- The small horizontal wings on a toy helicopter's tail boom; it also ties two braces to the boom. Datum: boom axis, with x measured from the mast; mm.
- Boom: carbon tube, 2 across; this piece goes on over the tube's front end, its own rear end first. The tube must not be drilled.
- Braces: one each side, ending in flat eyes 2.6 across and 1 thick with a 1.35 hole, centred at x 61, y ±3, 0.8 below the boom axis. They come from below and in front and must be held for good.
- The tail behind weighs about 1 g. A hard landing, at twenty times gravity, puts about 0.3 N on each eye, up or down.
- Make 200,000 a year.

The tube must not be drilled, so this piece holds it by a glued sleeve. The sleeve is 11.5 mm long and 3.3 mm across, with a 2.05 mm bore that a slide forms. A 0.15 mm lead-in at the rear end takes the tube.

Nylon is chosen because its pegs can be staked: two 1.2 mm pegs go down through the brace eyes, and their ends are formed into 2.1 mm heads, 0.6 mm thick. The heads cannot pass the 1.35 mm holes, and no screws hang on the tail. The 0.3 N load makes 0.3 / 1.13 = 0.3 MPa in a peg. Pads 2 mm across join the pegs to the wings and stop the eyes at their height. The braces then set the piece's place and angle before the glue is run in.

The wings are 0.8 mm thick and 14 mm across, swept back and drooping by 17°. A shallow notch crosses the sleeve's top.

The model, in CadQuery:

```python
"""Tailplane. Its pegs are staked over the braces' eyes, which place and clock it before its glue is run in. The boom's axis lies at z = 30.2; x runs to the rear from the mast."""

import math
import cadquery as cq

BOOM_PLAY = 0.05
LEAD_IN, FINE_LEAD_IN = 0.3, 0.15  # a bore's mouth opens so far a side; the second where the wall is thin
BOOM_Z = 30.2
BOOM_D = 2
BOOM_X = (27.8, 104)
CLIP_D = 3.3
TAILPLANE_NICK = (60.4, 1.6)
TAILPLANE_SLEEVE_X, TAILPLANE_T, TAILPLANE_TOP, ANHEDRAL = (53, 64.5), 0.8, 32.2, 17
TAILPLANE = [(54.2, 0), (54.2, 1.3), (60.5, 4.3), (69.6, 7), (69.8, 6.1), (64.7, 0)]
BRACE_PEG = (61, 3)
BRACE_PEG_D = 1.2
BRACE_EYE_T = 1
BRACE_TOP_Z = 29.4
STAKE_D = 2.1
STAKE_H = 0.6


def lead_in(mouth, inward, d, side=LEAD_IN):
    """The chamfer at the mouth of a bore of that diameter."""
    return cq.Workplane(
        obj=cq.Solid.makeCone(d / 2 + side, d / 2, LEAD_IN, cq.Vector(*mouth), cq.Vector(*inward))
    )


def boom_seat(*mouths):
    """The boom's room in a piece that is glued on it; mouths: the x of each lead-in, and the way in."""
    d = BOOM_D + BOOM_PLAY
    seat = cq.Workplane("YZ", origin=(BOOM_X[0], 0, BOOM_Z)).circle(d / 2).extrude(BOOM_X[1] - BOOM_X[0])
    for x, way in mouths:
        seat = seat.union(lead_in((x, 0, BOOM_Z), (way, 0, 0), d, FINE_LEAD_IN))
    return seat


staked = True

drop = 8 * math.tan(math.radians(ANHEDRAL))
roof = [(-8, TAILPLANE_TOP - drop), (0, TAILPLANE_TOP), (8, TAILPLANE_TOP - drop)]
outline = (
    cq.Workplane("XY")
    .polyline(TAILPLANE + [(x, -y) for x, y in TAILPLANE[-2:0:-1]])
    .close()
    .extrude(40)
)
tailplane = (
    cq.Workplane("YZ")
    .polyline(roof + [(y, z - TAILPLANE_T) for y, z in roof[::-1]])
    .close()
    .extrude(80)
    .intersect(outline)
)

sleeve_length = TAILPLANE_SLEEVE_X[1] - TAILPLANE_SLEEVE_X[0]
sleeve_plane = cq.Workplane("YZ", origin=(TAILPLANE_SLEEVE_X[0], 0, BOOM_Z))
sleeve = (
    sleeve_plane.circle(CLIP_D / 2)
    .extrude(sleeve_length)
    .union(sleeve_plane.center(0, 1.25 / 2).rect(CLIP_D, 1.25).extrude(sleeve_length))
)
tailplane = tailplane.union(sleeve)

d = STAKE_D if staked else BRACE_PEG_D
peg_z = BRACE_TOP_Z + BRACE_EYE_T / 2
for side in (1, -1):
    peg = (
        cq.Workplane("XY", origin=(BRACE_PEG[0], side * BRACE_PEG[1], peg_z))
        .circle(1)
        .extrude(0.95)
    )
    shank = (
        cq.Workplane("XY", origin=(BRACE_PEG[0], side * BRACE_PEG[1], peg_z))
        .circle(BRACE_PEG_D / 2)
        .extrude(-BRACE_EYE_T)
    )
    stake = (
        cq.Workplane("XY", origin=(BRACE_PEG[0], side * BRACE_PEG[1], peg_z - BRACE_EYE_T))
        .circle(d / 2)
        .extrude(-STAKE_H * (STAKE_D / d) ** 2)
    )
    tailplane = tailplane.union(peg.union(shank).union(stake))

nick = cq.Workplane("XY", origin=(TAILPLANE_NICK[0], 0, TAILPLANE_TOP - 0.3)).box(
    TAILPLANE_NICK[1], CLIP_D, 1, centered=(True, True, False)
)
tailplane = tailplane.cut(nick).cut(boom_seat((TAILPLANE_SLEEVE_X[1], -1)))

result = tailplane
```
